This cap closes the stern of a hull tube 100 m under water; one design, 200 a year, serves two mirrored hulls. From the tube's end face (z aft, x inboard of the hull axis, y up in the port hull; the starboard cap is turned over, so its y points down and its tray and towing bar lie at +y), the tube is 127 mm outside, 124.6 mm inside for 7.5 mm, then 123.2 mm to 25 mm deep, with eight M3 screws at z = -4.5 and two 118 x 3 O-rings; cable fittings face inboard at x = 51, M16 x 1.5 at y = ±21, z = 18, and M10 x 1 at y = ±10, z = 44. The end face, z = 66, takes an M16 socket with 12 mm of thread at (24, 0), an M10 plug at (12, 30), an M5 anode at (-20, 0) and a towing bar (370 N) on M6 at (42, -28); inside, a tray hangs on M4 at (±12, -49), z = -24, and in the starboard cap a converter shedding 30 W sits on M3 at (-25.1, 23.6) and (1.1, -23.6).

The cap has to seal, carry threads and shed heat, so it is 6061-T6, turned from bar and hard-anodised. The 123 mm spigot has two grooves that squeeze the 3 mm O-rings by 20%. A 2 mm rim at full diameter rests on the tube's end and passes on the sea's thrust.

Behind the rim the body is milled to 108 mm across, leaving a block 74 mm wide with a flat at x = 51, on which the cable fittings seal.

The end wall is 12 mm thick because the M16 socket needs that much thread. Pressure alone would put only 0.75 × (44/12)² = 10 MPa in it. The converter bolts straight to its inner face, with the sea on the other side.

The tray's and towing bar's holes are repeated above the axis, so the same cap fits either hull turned over. The M6 holes lie 50 mm from the axis, in the wall outside the 88 mm cavity, and cannot pierce it.

The model, in build123d:

```python
"""Tail cap."""

from build123d import *

EDGE = 0.5
GLAND, BIG_GLAND = (10, 1), (16, 1.5)  # M10 x 1 and M16 x 1.5
HULL_D = 127
HULL_R = HULL_D / 2
END_SCREWS, END_SCREW_IN = 8, 4.5
HULL_SEAT_R = 61.6
HULL_MOUTH_R = 62.3
HULL_MOUTH_L = 7.5
PLUG_R, PLUG_COLLAR_R, PLUG_L = HULL_SEAT_R - 0.1, HULL_MOUTH_R - 0.1, 24  # the spigot that enters the tube
HULL_CORD_DEPTH = 2.4
HULL_GROOVE_W = 4
HULL_GROOVES = (11, 17)
CAP_R, CAP_L, CAP_RIM = 54, 66, 2
CAP_ROOM_R, CAP_END_WALL = 44, 12
CAP_TETHER_AT = (24, 0)
CAP_VENT_AT = (12, 30)
ANODE_AT = (-20, 0)
CONVERTER_X = -12
CONVERTER_HOLES = [(-13.1, -23.6), (13.1, 23.6)]
BLOCK_FACE, BLOCK_HALF = 51, 37
BIG_PORTS = [(21, 18), (-21, 18)]  # across the block, and along it from the tube's end
SMALL_PORTS = [(10, 44), (-10, 44)]
TOW_SCREW_AT, TOW_TAP_DEPTH = (42, 28), 12  # on the end face: inboard and down
TRAY_SCREWS = [(-12, -49), (12, -49)]  # across and up from the hull's axis


def facing(at, way, across=None):
    """A place whose +z points along way."""
    return Location(Plane(origin=at, z_dir=way, x_dir=across))


def radial(r, degrees, z, aside=0):
    """A place on a round piece's side, +z outward."""
    return Rot(0, 0, degrees) * facing((r, aside, z), (1, 0, 0), (0, 1, 0))


def holes(places, d, depth, pointed=False):
    """Holes that enter at each place and run down its -z; pointed ones show the drill's cone."""
    with Locations(*places):
        add(turned([(0, 0), (0, -depth - 0.3 * d * pointed), (d / 2, -depth), (d / 2, 0)]), mode=Mode.SUBTRACT)


def half_section(points):
    """The sketch of a turned piece from (radius, z); a third number is the radius of the arc that leads to its point."""
    with BuildSketch(Plane.XZ) as sketch:
        with BuildLine():
            for a, b in zip(points, points[1:] + points[:1]):
                RadiusArc(a[:2], b[:2], -b[2]) if len(b) > 2 else Line(a[:2], b[:2])
        make_face()
    return sketch.sketch


def turned(points):
    with BuildPart() as piece:
        revolve(half_section(points), Axis.Z)
    return piece.part


def groove(r, root, start, end):
    return [(r, start), (root, start), (root, end), (r, end)]


def end_screws(r, z):
    return [radial(r, k * 360 / END_SCREWS, z) for k in range(END_SCREWS)]


def hull_plug(way):
    """The spigot with two O-ring grooves, from its shoulder at z = 0 to its end."""
    grooves = [p for z in HULL_GROOVES for p in groove(PLUG_R, HULL_SEAT_R - HULL_CORD_DEPTH, z, z + HULL_GROOVE_W)]
    collar = [(PLUG_COLLAR_R, 0), (PLUG_COLLAR_R, HULL_MOUTH_L - EDGE), (PLUG_R, HULL_MOUTH_L + 1)]
    return [(r, way * z) for r, z in [*collar, *grooves, (PLUG_R, PLUG_L - 1.5), (PLUG_R - 0.8, PLUG_L)]]


END_SCREW_DEPTH = 7.5
CAP_FLOOR = CAP_L - CAP_END_WALL
CAP_PROFILE = [(CAP_ROOM_R + 1, -PLUG_L), *hull_plug(-1)[::-1], (HULL_R, 0), (HULL_R, CAP_L), (0, CAP_L), (0, CAP_FLOOR), (CAP_ROOM_R, CAP_FLOOR), (CAP_ROOM_R, 1 - PLUG_L)]
CAP_SCREWS = end_screws(PLUG_COLLAR_R, -END_SCREW_IN)
CAP_BIG_PORTS, CAP_SMALL_PORTS = ([radial(BLOCK_FACE, 0, z, y) for y, z in ports] for ports in (BIG_PORTS, SMALL_PORTS))
CAP_TRAY_HOLES = [facing((x, side * y, -PLUG_L), (0, 0, -1)) for x, y in TRAY_SCREWS for side in (1, -1)]  # either way up
CAP_TETHER, CAP_VENT, CAP_ANODE = (Pos(*at, CAP_L) for at in (CAP_TETHER_AT, CAP_VENT_AT, ANODE_AT))
CAP_TOW_HOLES = [Pos(TOW_SCREW_AT[0], side * TOW_SCREW_AT[1], CAP_L) for side in (1, -1)]  # either way up
CAP_CONVERTER = facing((CONVERTER_X, 0, CAP_FLOOR), (0, 0, -1), (1, 0, 0))
CAP_CONVERTER_HOLES = [CAP_CONVERTER * Pos(*at) for at in CONVERTER_HOLES]
PORT_DEPTH, TRAY_SCREW_DEPTH, WALL_TAP_DEPTH, BLOCK_FILLET = 23, 12, 7.5, 10


def cap_outline():
    with BuildSketch() as outline:
        Circle(CAP_R)
        Polygon((0, -BLOCK_HALF), (BLOCK_FACE, -BLOCK_HALF), (BLOCK_FACE, BLOCK_HALF), (0, BLOCK_HALF), align=None)
        with Locations((BLOCK_FACE, 0)):
            Rectangle(CAP_R, CAP_R, align=(Align.MIN, Align.CENTER), mode=Mode.SUBTRACT)
        fillet([v for v in outline.vertices() if v.X < BLOCK_FACE - 1 and abs(v.Y) > 1], BLOCK_FILLET)  # the cutter's radius
    return outline.sketch


with BuildPart() as cap:
    revolve(half_section(CAP_PROFILE), Axis.Z)
    with BuildSketch(Plane.XY.offset(CAP_RIM)):
        Circle(HULL_D)
        add(cap_outline(), mode=Mode.SUBTRACT)
    extrude(amount=CAP_L, mode=Mode.SUBTRACT)
    holes(CAP_SCREWS, 3, END_SCREW_DEPTH)
    holes(CAP_BIG_PORTS, BIG_GLAND[0], PORT_DEPTH)
    holes(CAP_SMALL_PORTS, GLAND[0], PORT_DEPTH)
    holes(CAP_TRAY_HOLES, 4, TRAY_SCREW_DEPTH)
    holes([CAP_VENT], GLAND[0], CAP_END_WALL)
    holes([CAP_TETHER], BIG_GLAND[0], CAP_END_WALL)
    holes([CAP_ANODE], 5, WALL_TAP_DEPTH)
    holes(CAP_CONVERTER_HOLES, 3, WALL_TAP_DEPTH)
    holes(CAP_TOW_HOLES, 6, TOW_TAP_DEPTH)

result = cap.part
```
